We need the top cover of a toy quadcopter. It hides board and wiring and must look like a spaceship in bright colour. Datum: craft centre, y to the tail, z up from the arms' axis.

It stands on four posts at (±32, -6), z = 10; (0, -36), z = 21; and (0, 36), z = 20. Screws of 2 mm come up through 1.2 mm post tops. Wiring rises to z = 20 at x = ±22.

Four arm covers pass out beneath it at 45 degrees, flat on top at z = 6.5. Their feet reach these distances from the arm's axis:

- Front arms: 22 mm noseward and 16 mm tailward at 44 mm from the centre; 21.5 and 12.5 mm at 64 mm.
- Rear arms: 17 mm tailward and 12.5 mm noseward at 46 mm; 16.5 and 11.5 mm at 64 mm.

Propellers sweep 196 mm circles about (±127.5, ±127.5). Nothing may rise above z = 33, the top of the propellers. Loads are handling and tumbles on grass. Yearly need: 50,000.

Looks and light weight lead here, so it is a thin shell: ABS, injection moulded with a 1.2 mm wall, then lacquered. ABS takes paint well and survives tumbles.

The hull is about 250 mm long and 87 mm wide. It runs as a narrow nose between the front propellers, rises to z = 33 over the wiring and tapers to the tail. Two rear bulges, a stepped cheek on each side and a 4.4 mm wide fin give the spaceship its lines. The fin is hollow, which avoids a thick section and a sink mark on the spine.

Four bosses reach down from the roof to the posts and take the screws from below, so no screw shows. Arches in the rim follow each arm cover with 0.25 mm of clearance. As the covers widen toward the centre, the arches also keep them from sliding outward.

The model, in CadQuery:

```python
"""Canopy."""

import math
import cadquery as cq

ROTORS = [("front left", -45, -1), ("front right", -135, 1), ("rear right", 135, -1), ("rear left", 45, 1)]
DRAFT = 0.6
PILOT = {1.4: 1.1, 1.7: 1.35, 2: 1.6}  # for thread-forming screws
BOSS = {1.4: 3.2, 1.7: 3.8, 2: 4.4}
CANOPY_WALL = 1.2
RIM = [(-145, 9), (-105, 0.5), (-60, -4.5), (0, -5), (60, -4), (120, 8)]  # y, z of the lower edge
HULL = [(-138, 4, 5, 2.5, 10, 13), (-120, 13, 1, 9.5, 10, 17), (-100, 23.5, -2, 18, 12, 22), (-80, 31.5, -5, 25, 14, 27), (-62, 38, -7, 29, 16, 30), (-42, 41, -7, 31.5, 18, 32),
        (-20, 42, -7, 32, 19, 33), (2, 41.5, -7, 29, 20, 33), (22, 43.5, -7, 22, 20, 32), (42, 37, -7, 13, 20, 30), (62, 26, -6, 10, 18, 27), (85, 17, -2, 8, 15, 23), (102, 14, 1, 6.5, 13, 19.5),
        (113, 7, 3, 5, 11, 17)]
NOSE, TAIL = 5, 8  # depth of the rounded ends
BULGE = [(11, 25, 37, -7, 14), (24, 18, 40, -7, 18), (40, 10, 42, -7, 21), (58, 5, 40, -6, 22), (76, 2, 35, -4, 21), (92, 1, 29.5, -1, 18), (105, 1, 25, 2, 15)]
BULGE_NOSE, BULGE_TAIL = 6, 8
SCOOP_APEX, SCOOP_OUTER, SCOOP_INNER = (30.5, 7), (50, 37), (16, 44)  # the step behind each cheek
SCOOP_FLOOR, SCOOP_RISE, SCOOP_LEAN = 9, 14, 12
FIN = [(46, 22, 28), (93, 15, 31), (109, 10, 16)]  # y, root, crest
FIN_HALF = 2.2
CANOPY_POSTS = [(32, -6, 10), (-32, -6, 10), (0, -36, 21), (0, 36, 20)]  # x, y, height of the joint
ARCH_PLAY = 0.25
FAIRING_TOP = 6.5
FAIRING_RIM = -5
FRONT_FAIRING = [(34, -22, -20, 9, 18.5), (44, -22, -20, 7, 16), (54, -22, -20, 5, 13.5), (64, -21.5, -19, 4.5, 12.5), (70, -17.5, -14.5, 4.5, 12.5), (77, -13.5, -10.5, 4.5, 13), (96, -11.5, -8.5, 5.5, 14),
                 (110, -9.5, -7, 5.5, 12.5), (126, -7.5, -5, 4.5, 11), (141, -8.5, -6, 5, 10.5), (146, -7, -6, 5, 7)]
REAR_FAIRING = [(34, -17, -15, 2, 15), (46, -17, -15, 2, 12.5), (64, -16.5, -14.5, 2.5, 11.5), (72, -12.5, -10.5, 3, 11.5), (90, -11.5, -9.5, 3.5, 11.5), (110, -10, -8, 4.5, 11),
                (126, -8, -6, 5, 10), (141, -8.5, -6.5, 5, 9.5), (146, -7, -6, 5, 7)]


def peg(d, height, draft=DRAFT):
    """A round boss or hole: d across at its foot, narrowing by its draft toward the top."""
    far = d / 2 - height * math.tan(math.radians(draft))
    return cq.Workplane(obj=cq.Solid.makeCone(d / 2, far, height))


def square_to(a, b):
    """The unit vector to the left of the way from a to b."""
    way = (b - a).normalized()
    return cq.Vector(-way.y, way.x, 0)


def smooth(rows, spots):
    """Rows at the given values of their first number, on curves that pass through the given rows and never overshoot them."""
    rates = [[(v - u) / (b[0] - a[0]) for u, v in zip(a, b)] for a, b in zip(rows, rows[1:])]
    slopes = [rates[0], *([2 * p * q / (p + q) if p * q > 0 else 0 for p, q in zip(a, b)] for a, b in zip(rates, rates[1:])), rates[-1]]
    out = []
    for spot in spots:
        k = min(max(sum(row[0] <= spot for row in rows) - 1, 0), len(rows) - 2)
        h = rows[k + 1][0] - rows[k][0]
        t = (spot - rows[k][0]) / h
        out.append([(1 + 2 * t) * (1 - t) ** 2 * a + t * (1 - t) ** 2 * h * p + t * t * (3 - 2 * t) * b + t * t * (t - 1) * h * q for a, b, p, q in zip(rows[k], rows[k + 1], slopes[k], slopes[k + 1])])
    return out


def inset(before, points, after, step, wall):
    """A section's control points moved in by the wall, square to the surface; its feet go down by as much, to open the shell."""
    normals = [square_to(a, b) for a, b in zip(points, points[1:])]
    moved = []
    for k, (point, m, n) in enumerate(zip(points, [normals[0], *normals], [*normals, normals[-1]])):
        way = (m + n) * (1 / (1 + m.dot(n)))
        moved.append(point + way * (wall * math.hypot(1, (after[k] - before[k]).dot(way.normalized()) / step)))
    for foot, above in ((0, 1), (-1, -2)):
        moved[foot] = moved[foot] + (moved[foot] - moved[above]).normalized() * abs(wall)
    return moved


def skin(rows, section, degrees, plane, wall=0.0, ends=(0, 0), count=30):
    """A smooth solid along the plane's normal. section gives a row's control points, which make curves of these degrees; ends: the depth of a dome at each end.
    With a wall it is the room inside; with a negative one, the solid grown by that much."""
    first, last = rows[0][0], rows[-1][0]
    start, stop = first + wall * bool(ends[0]), last - wall * bool(ends[1])
    wires = []
    for k in range(count):
        t = k / (count - 1)
        if any(ends):
            t = (1 - math.cos(math.pi * t)) / 2
        at = start + (stop - start) * t
        before, points, after = ([cq.Vector(*p) for p in section(*row[1:])] for row in smooth(rows, (at - 1, at, at + 1)))
        if wall:
            points = inset(before, points, after, 2, wall)
        middle = (points[0] + points[-1]) * 0.5
        for depth, reach in zip(ends, (at - start, stop - at)):
            if reach < depth - wall and depth:
                shrink = math.sqrt(1 - (0.97 * (1 - reach / (depth - wall))) ** 2)
                points = [middle + (p - middle) * shrink for p in points]
        placed = [plane.toWorldCoords((p.x, p.y, at)) for p in points]
        edges, i = [], 0
        for degree in degrees:
            edges.append(cq.Edge.makeBezier(placed[i : i + degree + 1]) if degree > 1 else cq.Edge.makeLine(placed[i], placed[i + 1]))
            i += degree
        edges.append(cq.Edge.makeLine(placed[-1], placed[0]))
        wires.append(cq.Wire.assembleEdges(edges))
    return cq.Workplane(obj=cq.Solid.makeLoft(wires))


ALONG_Y = cq.Plane(origin=(0, 0, 0), xDir=(-1, 0, 0), normal=(0, 1, 0))


def fairing_section(steep, steep_top, wide_top, wide):
    foot, shoulder = FAIRING_RIM - 1, FAIRING_TOP - 3
    return [(wide, foot), (wide - 0.15 * (wide - wide_top) - 0.2, shoulder), (wide_top, FAIRING_TOP), (steep_top, FAIRING_TOP), (steep + 0.3, shoulder), (steep, foot)]


def fairing_body(front, wall=0.0):
    return skin(FRONT_FAIRING if front else REAR_FAIRING, fairing_section, (2, 1, 2), cq.Plane.named("YZ"), wall, count=30)


def hull_section(half, base, foot, foot_z, ridge):
    rise, flank = foot_z - base, half - foot
    side = [(half, base), (half - 0.04 * rise, base + 0.62 * rise), (foot + 0.8 * flank, foot_z - 0.1 * flank - 0.02 * rise), (foot, foot_z), (0.72 * foot, ridge - 0.34 * (ridge - foot_z))]
    return [*side, (0, ridge), *[(-x, z) for x, z in side[::-1]]]


def bulge_section(inner, outer, base, crest):
    middle, half, rise = (inner + outer) / 2, (outer - inner) / 2, crest - base
    side = [(half, base), (half - 0.03 * rise, base + 0.68 * rise), (0.66 * half, crest)]
    return [*[(middle + x, z) for x, z in side], (middle, crest), *[(middle - x, z) for x, z in side[::-1]]]


def scoop(wall):
    """The step behind a cheek; with a wall, as the inside sees it."""
    apex, outer, inner = cq.Vector(*SCOOP_APEX), cq.Vector(*SCOOP_OUTER), cq.Vector(*SCOOP_INNER)
    rise, lean = math.radians(SCOOP_RISE), cq.Vector(0, 0, math.tan(math.radians(SCOOP_LEAN)))
    planes = [
        cq.Plane(origin=(*SCOOP_APEX, SCOOP_FLOOR), xDir=(1, 0, 0), normal=(0, -math.sin(rise), math.cos(rise))),
        cq.Plane(origin=(*SCOOP_APEX, SCOOP_FLOOR + 10), normal=square_to(apex, outer) + lean),
        cq.Plane(origin=(*SCOOP_APEX, SCOOP_FLOOR + 10), normal=square_to(inner, apex) + lean),
    ]
    step = cq.Workplane("XY").box(50, 85, 40, centered=False).translate((10, -10, 0))
    for plane in planes:
        step = step.intersect(cq.Workplane(plane).workplane(offset=-wall).rect(300, 300).extrude(200))
    return step


def fin(wall):
    """The fin on the spine; with a wall, its room."""
    sections = []
    for (y, root, top), way in zip(FIN, (1, 0, -1)):
        at, crest = y + way * wall, top - wall
        half, foot = FIN_HALF - wall, root - 2 * wall
        wide, shoulder = half + 0.03 * (crest - foot), crest - 0.8 * half
        a, b, c, d, e = (ALONG_Y.toWorldCoords((x, z, at)) for x, z in ((wide, foot), (half, shoulder), (0, crest), (-half, shoulder), (-wide, foot)))
        sections.append(cq.Wire.assembleEdges([cq.Edge.makeLine(a, b), cq.Edge.makeThreePointArc(b, c, d), cq.Edge.makeLine(d, e), cq.Edge.makeLine(e, a)]))
    return cq.Workplane(obj=cq.Solid.makeLoft(sections, True))


def canopy_body(wall=0.0):
    """Hull, scoops, bulges and fin as one solid; with a wall, the room inside."""
    step = scoop(wall)
    bulge = skin(BULGE, bulge_section, (3, 3), ALONG_Y, wall, (BULGE_NOSE, BULGE_TAIL), 20)
    return (
        skin(HULL, hull_section, (3, 2, 2, 3), ALONG_Y, wall, (NOSE, TAIL), 36)
        .cut(step)
        .cut(step.mirror("YZ"))
        .union(bulge)
        .union(bulge.mirror("YZ"))
        .union(fin(wall))
    )


def canopy_room():
    boss = peg(BOSS[2] - 0.2, 14, draft=-DRAFT).cut(peg(PILOT[2] + 0.05, 14))
    room = canopy_body(CANOPY_WALL)
    for post in CANOPY_POSTS:
        room = room.cut(boss.translate(post))
    return room


def canopy_underside():
    """All that lies under the canopy's rim, and the arches for the four fairings."""
    under = (
        cq.Workplane("YZ")
        .moveTo(*RIM[0])
        .spline(RIM[1:], includeCurrent=True)
        .lineTo(140, RIM[-1][1])
        .lineTo(140, -30)
        .lineTo(-160, -30)
        .lineTo(-160, RIM[0][1])
        .close()
        .extrude(70, both=True)
    )
    for name, heading, sense in ROTORS:
        arch = fairing_body("front" in name, -ARCH_PLAY)
        if sense > 0:
            arch = arch.mirror("XZ")
        under = under.union(arch.rotate((0, 0, 0), (0, 0, 1), heading))
    return under


result = canopy_body().cut(canopy_room()).cut(canopy_underside())
```
